A robot's forearm has a connection panel on its roof, high above the elbow motor. Two of these parts, one on each side of the motor, carry the panel and the conduit that ends on it.

Datum: the elbow axis, at the top face of the motor's flange; y points to the side that the part stands on.
- Below: two M5 screws of the flange at x = ±19.7, y = 47.6 mm can be shared.
- Above: the panel's side flange has its outer face at y = 35 mm, with M3 threads at x = ±18, 145.5 mm up. The panel's top is 156 mm up.
- The motor is 60 mm square, centred on the axis.
- Someone may pull on the conduit with 50 N in any direction; the two parts share it.
- 6,000 a year, one shape for both sides.

The M5 screws lie 12.6 mm outside the panel's face, so the part is an L: a foot on the flange and a leg up to the panel. One bend in 2 mm DC01 sheet makes it, and zinc plating follows.

The leg's inner face stands at y = 35, flat against the panel's flange and 5 mm clear of the motor. It ends at 151 mm, short of the panel's top. The foot reaches out to y = 55 and borrows the two flange screws, so it needs no threads of its own.

Width is 54 mm. With 25 N at the upper screws, the leg's root sees 25 × 142 / 36 mm³ = 99 MPa if it stood alone, below DC01's yield. The panel ties both tops together, which lowers that.

The upper holes are 3.8 mm, a little large for M3, to take up errors in bend and height. The part is symmetrical, so turning it round serves the other side.

The part in CadQuery (millimetres):

```python
"""Panel upright."""

import math
import cadquery as cq

ARM_Z, FOREARM_Z = 206, 266
CLEAR = {3: 3.4, 4: 4.5, 5: 5.5, 6: 6.6, 8: 9}


def ring(count, circle, start=0, centre=(0, 0)):
    """Evenly spaced spots on a pitch circle."""
    return [polar(circle / 2, start + k * 360 / count, centre) for k in range(count)]


def polar(radius, angle, centre=(0, 0)):
    return centre[0] + radius * math.cos(math.radians(angle)), centre[1] + radius * math.sin(math.radians(angle))


J2_GEAR = dict(height=33)
FLANGE_WEB = 14
J2_FLANGE_SCREWS = ring(8, 103, 22.5)
ARM_H = 50
ARM_J2_SEAT = ARM_H - 2
J2_SEAT = ARM_Z + ARM_J2_SEAT + J2_GEAR["height"] - FOREARM_Z
COVER_WALL = 3
ROOF_Z = 194
PANEL_HALF = 35
PANEL_SCREW_DROP = 10.5
PANEL_Z = ROOF_Z - COVER_WALL
UPRIGHT_T = 2
UPRIGHT_W = 54
UPRIGHT_TOE = 55

UPRIGHT_SCREWS = [(x, -PANEL_SCREW_DROP) for x in (-18, 18)]
FOOT_SCREWS = [(x, y) for x, y in J2_FLANGE_SCREWS if abs(y) > abs(x)]
UPRIGHT_Z = J2_SEAT + FLANGE_WEB

height = PANEL_Z - UPRIGHT_Z
bend = 2 * UPRIGHT_T  # outer radius; the inner one is UPRIGHT_T

upright = (
    cq.Workplane("YZ")
    .moveTo(PANEL_HALF, height - 5)
    .lineTo(PANEL_HALF, bend)
    .tangentArcPoint((PANEL_HALF + bend, 0), relative=False)
    .lineTo(UPRIGHT_TOE, 0)
    .lineTo(UPRIGHT_TOE, UPRIGHT_T)
    .lineTo(PANEL_HALF + bend, UPRIGHT_T)
    .tangentArcPoint((PANEL_HALF + UPRIGHT_T, bend), relative=False)
    .lineTo(PANEL_HALF + UPRIGHT_T, height - 5)
    .close()
    .extrude(UPRIGHT_W / 2, both=True)
)

foot_holes = (
    cq.Workplane("XY")
    .pushPoints([s for s in FOOT_SCREWS if s[1] > 0])
    .circle(CLEAR[5] / 2)
    .extrude(UPRIGHT_T)
)
panel_holes = (
    cq.Workplane("XZ", origin=(0, PANEL_HALF, height))
    .pushPoints(UPRIGHT_SCREWS)
    .circle((CLEAR[3] + 0.4) / 2)
    .extrude(-UPRIGHT_T)
)

result = upright.cut(foot_holes).cut(panel_holes)
```
